A carriage slides sideways on two rods in front of a lifting head. This upright cheek guides both rods on one side and anchors the actuator that pushes the carriage. From the upper rod's axis (forward, up), in mm:

- lower rod at (0, −160); each 30 rod runs in a bush, 38 outside;
- actuator's M12 rod end at (−60, −215), pushing 9 kN square to the cheek;
- two plates welded to the inner face, from −125 to −38; the lower one's underside is at −110, the upper one's top at −42;
- carriage plate 31 ahead; bolt heads 21 across and 7.5 high on its back sweep past at heights −35 and −117;
- a drive swings overhead, underside at −34, up to 60 behind the rods;
- tilt sensor outside: M5 at (−107, −90) and (−53, −90), cable through at (−80, −145).

Up to 9 kN per rod. Outdoors; 150 a year.

The actuator pushes square to the cheek on a lug that hangs 105 mm below the lower plate, so bending sets the thickness. That is 9 kN × 105 mm = 945 Nm on a section about 135 mm wide. In 20 mm S355 it gives 105 MPa. In 12 mm plate it would be 290, too near yield for a load that reverses. Plate this thick is plasma-cut here.

A 27 mm radius round each rod leaves 8 mm outside the bush and 4 mm to the carriage. A 30 mm radius would leave only 1 mm to the carriage. That is too little: a plasma-cut edge in 20 mm plate can stray by as much, and under full load the rods bend about as far, so the carriage could rub. The opposite cheek passes the carriage as closely, so its designer is asked for the same 27 mm. Between the rods the front edge is cut back to 8 mm ahead of their axes, so that the sweeping bolt heads pass. The rear top corner is kept low, under the swinging drive.

The lug has a 13.5 mm hole for the M12 end. The sensor's M5 threads are blind, 10 mm deep, beside a 10 mm cable hole. Both 38 mm bores are finished after welding, in line with the opposite cheek, or the rods would jam.

The model, in OpenSCAD:

```openscad
// Anchor cheek. X runs forward and Y up, with the upper rod's axis at (410, 45); z = 0 is the outer face.

$fn = 96;
eps = 0.01;

PLATE = 12;
THICK = 20;
PITCH_5 = 0.8;
CORE_5 = 4.2;
CLEAR_12 = 13.5;
// ISO 4379: outside, length, flange, its thickness
BUSH_40 = [50, 30, 58, 5];
BUSH_30 = [38, 20, 46, 4];
SHIM = 2;
JAW_LOW = -74;
SWIVEL_TUBE = [70, 127];
TUBE_LOW = JAW_LOW + SHIM + BUSH_40[3];
WORM_TOP = TUBE_LOW + SWIVEL_TUBE[1] + BUSH_40[3];
WORM_RING = [140, 68, 62];
SWIVEL_PLATES = [-65, WORM_TOP - WORM_RING[2] - PLATE];
TILT_SENSOR_AT = [330, -45];
TILT_SENSOR_HOLES = [[-27, 0], [27, 0]];
TILT_CABLE_W = -100;
SLIDE_RODS = [[410, 45], [410, -115]];
ACTUATOR_AT = [350, -170];

function polar(radius, angle, centre = [0, 0]) =
    [centre[0] + radius * cos(angle), centre[1] + radius * sin(angle)];

function heading(start, end) = atan2(end[1] - start[1], end[0] - start[0]);

function positive(angle) = (angle % 360 + 360) % 360;

// A taut band, anticlockwise round circles [x, y, radius]; a negative radius is a hollow.
module wrap(circles) {
    n = len(circles);
    normals = [
        for (k = [0 : n - 1])
            let (a = circles[k], b = circles[(k + 1) % n])
            heading(a, b) - acos((a[2] - b[2]) / norm([b[0] - a[0], b[1] - a[1]]))
    ];
    polygon([
        for (k = [0 : n - 1])
            let (
                c = circles[k],
                first = normals[(k + n - 1) % n],
                turn = positive(normals[k] - first) - (c[2] < 0 ? 360 : 0),
                steps = max(1, ceil(abs(turn) * $fn / 360))
            )
            for (i = [0 : steps])
                polar(c[2], first + turn * i / steps, c)
    ]);
}

// Through holes along Z at each place.
module holes(diameter, places) {
    for (p = places)
        translate([p[0], p[1], -eps])
            cylinder(d = diameter, h = THICK + 2 * eps);
}

// Blind tapped hole up from z = 0: the thread, three pitches of core hole, the drill's point.
module tapped(size, depth, pitch, core_diameter) {
    end = depth + 3 * pitch;
    core = core_diameter / 2;
    rotate_extrude()
        polygon([
            [0, -eps], [size / 2, -eps], [size / 2, depth],
            [core, depth], [core, end], [0, end + 0.6 * core]
        ]);
}

module slide_cheek(lower) {
    top = SWIVEL_PLATES[1] + PLATE;  // it swings under the drive
    difference() {
        linear_extrude(THICK)
            wrap(concat(
                [[295, -65, 12]],
                lower,
                [
                    [SLIDE_RODS[1][0], SLIDE_RODS[1][1], 27],
                    [436, -74, -18],
                    [436, 4, -18],
                    [SLIDE_RODS[0][0], SLIDE_RODS[0][1], 27],
                    [340, top + 30, -30],
                    [295, top - 12, 12]
                ]
            ));
        holes(BUSH_30[0], SLIDE_RODS);
    }
}

difference() {
    slide_cheek([[ACTUATOR_AT[0], ACTUATOR_AT[1], 24]]);
    holes(CLEAR_12, [ACTUATOR_AT]);
    holes(10, [[TILT_SENSOR_AT[0], TILT_CABLE_W]]);
    for (p = TILT_SENSOR_HOLES)
        translate(TILT_SENSOR_AT + p)
            tapped(5, 10, PITCH_5, CORE_5);
}
```
